- Cross member low in a wheeled trolley. It ties the two side frames together, and a waste box slides over it.
- Side frames: upright steel plates, with inner faces 796 mm apart.
- The waste box's underside runs 28 mm above the floor. Nothing may hang lower than 15 mm.
- Two lengthwise rails meet it 330 mm to each side of the middle, with their tops flush with its own.
- Load: a full box of about 200 N. As the box is drawn out, one member can carry all of it.
- The trolley is rolled over hall floors every day.
- 400 pieces a year.

Only 13 mm of height is free between floor clearance and box, so a tube or angle has little to offer. A flat steel bar of 40 × 8 mm fits, with its underside 20 mm above the floor. It is sawn to 796 mm from stock and needs no other work, since both ends are welded between the frames.

With the ends held and 200 N spread along it, the moment is 200 × 796 / 12 = 13,300 N mm. The section modulus is 427 mm³, so the stress is 31 MPa. The bar sags about 0.75 mm, which a sliding box doesn't notice.

The 40 mm width gives the box a broad track and leaves a straight edge for the lengthwise rails. There are no holes to catch the box.

The model, in CadQuery:

```python
"""Runner. Z = 0 is its top face, 28 mm above the floor."""

import cadquery as cq

FRAME_X = 398
RUNNER = (40, 8)

result = cq.Workplane("XY").box(2 * FRAME_X, *RUNNER).translate((0, 0, -RUNNER[1] / 2))
```
